An arm cuff is closed by straps that the wearer sets once to his own arm. Each strap turns round a bar and is laid back on itself; this piece holds its free end there.

- The strap is 20 mm wide and 1 mm thick, with a loop pile on its outer face all along.
- The piece is joined to the strap's free end and lies on the strap beneath, at a radius of 53 mm from the arm's side.
- It must hold wherever the end is laid, and stand being reset by hand.
- Pull along the strap: 20 N at most.
- It is worn against sleeves and must not catch on them.
- The makers need 960 a year.

The strap already has a loop face, so a piece of hook tape is all it takes: it grips at any point, and the setting has no steps.

I cut it 20 mm wide, the same as the strap, so no hooks stick out at the sides to catch a sleeve. Length is the one free size. At 40 mm the tab has 40 × 20 = 800 mm² of grip, and 20 N along the strap is then 0.025 N/mm² in shear. That should be well within what hook tape holds, though worn tape is to be tested. It is also long enough to take between finger and thumb.

The tape is 2 mm thick and soft enough to follow the 53 mm radius, so it is cut flat and needs no forming. Its edges are sealed in cutting, and it is sewn to the strap's end.

CAD program (CadQuery, mm):

```python
"""Hook tab. Hook tape on the strap's end; it grips the strap's loop face wherever it is laid."""

from math import cos, sin
import cadquery as cq

WEB_T = 1
PATCH_T = 2
CUFF_R = 52
CUFF_STRAP_W = 20
HOOK_TAB_L = 40

inner_radius = CUFF_R + WEB_T
outer_radius = inner_radius + PATCH_T
radius = inner_radius + PATCH_T / 2
angle = HOOK_TAB_L / radius


def spot(r, turn):
    """A point of the side profile, so many radians back from the tab's end at the origin."""
    return -r * sin(turn), r * cos(turn) - radius


result = (
    cq.Workplane("XZ")
    .moveTo(*spot(outer_radius, 0))
    .threePointArc(spot(outer_radius, angle / 2), spot(outer_radius, angle))
    .lineTo(*spot(inner_radius, angle))
    .threePointArc(spot(inner_radius, angle / 2), spot(inner_radius, 0))
    .close()
    .extrude(CUFF_STRAP_W / 2, both=True)
)
```
